- Side guard on the right of a pool cleaner. It must keep walls and ladders at least 60 mm from the body's middle plane.
- Datum: the crosswise axis of a hub on that plane.
- The hub is 15 mm wide, with a 10.6 mm hole in each 3 mm side wall.
- A split peg, 7 mm in diameter, comes through the hub from the other side. Its barbs stand 0.65 mm proud and catch 10.9 mm from the middle plane.
- On the body, 121 mm from the hub's axis, a split stud of 9 mm points outward from a pad 24 mm off the plane. Its barbs catch 9.3 mm further out.
- Load: 30 N inward, at the stud.
- Pushed on by hand, and it should come off again.
- Sun, chlorine, knocks. 50,000 yearly.

Knocks and a push-on fit suit HDPE, which is tough and gives a little. Plain HDPE turns brittle in the sun, so the grade must be UV-stabilised and fit for chlorinated water. Moulded in one piece, the guard has two feet and a free tip.

At the hub, a 10.4 mm boss enters the side wall and carries the load, so the peg only has to hold. The peg's hole runs through a 6 mm wall with its barbs just behind. At the body, a thick strut stands on the pad and has a 9 mm deep sleeve for the stud. The 30 N runs straight down this strut into the body.

Between the feet a 10 mm rod sweeps outward on a radius of 270 mm. Its outer side is 66 mm from the middle plane at the strut, past the 60 asked. Beyond the strut the tip droops and stays free. Rod, strut and hub end are cored from below, the rod to walls of about 3.4 mm. The same pockets lay the barbs open, so a fingernail can release them.

The part in CadQuery (millimetres):

```python
"""Right wing."""

import math
import cadquery as cq

wall = 3
bow_x = 182
bow_z = 25
bow_r = 135
hub_angle = -59
strap_hub_w = 15
hub_inset = 6
strut_x, strut_z, strut_y = 165, 2.5, 24  # where a wing's strut meets the body's side
wing_d, wing_r, wing_y = 10, 270, 61  # the rod, its radius in plan, and its place at the strut
wing_heading, wing_sweep = 8, 27  # degrees outward at the strut, and turned since the root
droop_r, droop = 100, 20  # the free tip
knuckle_d, strut_d = 15.5, 18
boss_d = 10.4  # each knuckle bears in a wall of the hub
peg_d, stud_d, stud_grip = 7, 9, 9  # the left wing's peg through the hub, and the body's studs in the struts
rod_wall = 3.4  # left round the channel that cores the rod from below


def sin(a):
    return math.sin(math.radians(a))


def cos(a):
    return math.cos(math.radians(a))


def tan(a):
    return math.tan(math.radians(a))


def on_bow(angle, inset=0):
    return bow_x + (bow_r - inset) * cos(angle), bow_z + (bow_r - inset) * sin(angle)


hub_x, hub_z = on_bow(hub_angle, hub_inset)
wing_root = strap_hub_w / 2 + 0.1
boss_y = wing_root - wall
wing_reach = math.hypot(hub_x - strut_x, hub_z - strut_z)


def channel(d, deep, corner=2):
    """Section of the channel that cores a rod of diameter d. It opens toward +x."""
    floor, half = rod_wall - d / 2, d / 2 - rod_wall
    flare = half + (deep - floor) * tan(3)
    return (
        cq.Sketch()
        .polygon([(floor, -half), (deep, -flare), (deep, flare), (floor, half), (floor, -half)])
        .vertices("<X")
        .fillet(min(0.8 * half, corner))
    )


WING_BEND = cq.Vector(-wing_reach - wing_r * sin(wing_heading), wing_y - wing_r * cos(wing_heading), 0)
DROOP = cq.Vector(-wing_reach, wing_y, -droop_r)

# The axes of both bends, as seen on the rod's section
bend_axis = (0, wing_r), (-1, wing_r)
droop_axis = (droop_r, 0), (droop_r, 1)


def on_wing(angle):
    """The section of a wing's rod where it heads outward by that angle. Its +x points down."""
    return cq.Workplane(cq.Plane(
        WING_BEND + cq.Vector(sin(angle), cos(angle), 0) * wing_r,
        cq.Vector(0, 0, -1),
        cq.Vector(-cos(angle), sin(angle), 0),
    ))


wing_tip = DROOP + cq.Vector(-cos(wing_heading) * sin(droop), sin(wing_heading) * sin(droop), cos(droop)) * droop_r


def wing_channels():
    """What the mould's core takes out of the underside of rod, strut and knuckle."""
    rod = channel(wing_d, knuckle_d / 2 + 1)
    cores = on_wing(wing_heading + wing_sweep + 1).placeSketch(rod).revolve(wing_sweep + 1, *bend_axis)
    cores = cores.union(on_wing(wing_heading).placeSketch(rod).revolve(droop + 3, *droop_axis))
    beyond_tip = (
        cq.Workplane(cq.Plane(wing_tip, None, cq.Vector(1, 0, -tan(3))))
        .workplane(offset=-1.5)
        .rect(100, 100)
        .extrude(-50)
    )
    cores = cores.cut(beyond_tip)
    # Pockets behind the strut's sleeve and the knuckle's wall, where the barbs catch and a finger nail frees them
    for x, ends in ((-wing_reach, ((strut_y + stud_grip, stud_d / 2 + 1, -2), (wing_y, wing_d / 2 - rod_wall - 0.2, 0))),
                    (0, ((wing_root + wall, peg_d / 2 + 1, -2), (wing_root + knuckle_d / 2, peg_d / 2, 2)))):
        sections = []
        for y, r, tilt in ends:
            plane = cq.Plane(cq.Vector(x, y, 0), cq.Vector(0, sin(tilt), -cos(tilt)), cq.Vector(0, cos(tilt), sin(tilt)))
            sections.append(channel(2 * (r + rod_wall), strut_d / 2 + 2, r).moved(plane.location))
        cores = cores.union(cq.Workplane("XY").placeSketch(*sections).loft())
    return cores


def wing_bore(x, y, d, length):
    """A hole along +Y for a split peg, with its lead-in."""
    return (
        cq.Workplane("XY", origin=(x, y, 0))
        .polyline([(0, -1), (d / 2 + 0.7, -1), (d / 2 + 0.7, 0.1), (d / 2 + 0.15, 0.7), (d / 2 + 0.1, length + 0.4), (0, length + 0.4)])
        .close()
        .revolve(360, (0, 0), (0, 1))
    )


def wing_shape():
    """A wing on the left. The origin is on the hub's axis, in the middle plane; the strut's sleeve clicks on the body's stud."""
    rod = on_wing(wing_heading + wing_sweep).circle(wing_d / 2).revolve(wing_sweep, *bend_axis)
    tip = on_wing(wing_heading).circle(wing_d / 2).revolve(droop, *droop_axis)
    ball = cq.Workplane(cq.Plane(wing_tip, None, cq.Vector(1, 0, 0))).sphere(wing_d / 2 + 0.3)

    r, dome = knuckle_d / 2, wing_root + 4
    knuckle = (
        cq.Workplane("XY")
        .polyline([(r, dome), (r, wing_root + 0.9), (r - 0.8, wing_root + 0.05), (boss_d / 2, wing_root), (boss_d / 2, boss_y + 0.4),
                   (boss_d / 2 - 0.3, boss_y + 0.1), (0, boss_y), (0, dome + r)])
        .threePointArc((r * sin(45), dome + r * cos(45)), (r, dome))
        .close()
        .revolve(360, (0, 0), (0, 1))
    )

    strut_section = (
        cq.Sketch()
        .polygon([(0, wing_y - 0.5), (wing_d / 2 - 0.4, wing_y - 0.5), (wing_d / 2 + 1.2, wing_y - 12), (strut_d / 2 + 0.3, strut_y + 0.2),
                  (0, strut_y), (0, wing_y - 0.5)])
        .vertices(">X")
        .fillet(2.5)
    )
    strut = cq.Workplane("XY", origin=(-wing_reach, 0, 0)).placeSketch(strut_section).revolve(360, (0, 0), (0, 1))

    return (
        rod.union(tip)
        .union(ball)
        .union(knuckle)
        .union(strut)
        .cut(wing_channels())
        .cut(wing_bore(-wing_reach, strut_y, stud_d, stud_grip))
    )


wing = wing_shape().cut(wing_bore(0, boss_y, peg_d, 2 * wall)).mirror("XZ")

result = wing
```
